- Closes the open top of a small gearbox, over a wiring bay and a grease window, against water jets.
- Datum: one corner of the box's top, which measures 95 x 39 mm.
- The box has six M2.5 threads, at 3.5, 43 and 90.5 mm along and at 4 and 35.5 mm across.
- Between box and cover lies a foam gasket, squeezed from 2 to 1.4 mm. Metal stops round the screws set that height. The foam pushes back with about 0.2 N per millimetre of rim.
- It comes off for greasing and wiring, with a hand tool.
- Nothing limits the height above it.
- 20 a year.

A flat sheet is enough, because the stops set the height and the gasket makes the seal. The lid is cut by laser from 6061 sheet, 95 x 38.7 mm with 2 mm corners, and needs no machining.

The question is whether it bows between screws and lets the foam relax. The longest span is 47.5 mm. A strip 10 mm wide and 2 mm thick, loaded with 0.2 N/mm, bends by 5 x 0.2 x 47.5⁴ / (384 x 69,000 x 6.7) = 0.03 mm. Against 0.6 mm of squeeze that is nothing, so 2 mm will do without ribs or a folded edge.

The six holes are 2.9 mm, which gives the M2.5 screws 0.2 mm all round.

The model, in CadQuery:

```python
"""Gearbox lid, lying on z = 0. The corner of the box's top from which the brief measures is at x = -203, y = 31; along is +x and across is +y."""

import cadquery as cq

PLATE_T, INNER = 8, 23
OUTER = INNER + PLATE_T
COVER_T = 2
GEARBOX_X = (-203, -108)
GEARBOX_STEP = -173
GEARBOX_Y = 70
CLEAR = {2.5: 2.9, 3: 3.4, 4: 4.5, 5: 5.5, 6: 6.6}

LID_SPOTS = [(x, y) for x in (GEARBOX_X[0] + 3.5, GEARBOX_STEP + 13, GEARBOX_X[1] - 4.5) for y in (OUTER + 4, GEARBOX_Y - 3.5)]
thickness = COVER_T
hole = CLEAR[2.5]

result = (
    cq.Workplane("XY")
    .box(GEARBOX_X[1] - GEARBOX_X[0], GEARBOX_Y - (OUTER + 0.3), thickness, centered=False)
    .translate((GEARBOX_X[0], OUTER + 0.3, 0))
    .edges("|Z")
    .fillet(2)
    .faces(">Z")
    .workplane(origin=(0, 0, 0))
    .pushPoints(LID_SPOTS)
    .hole(hole)
)
```
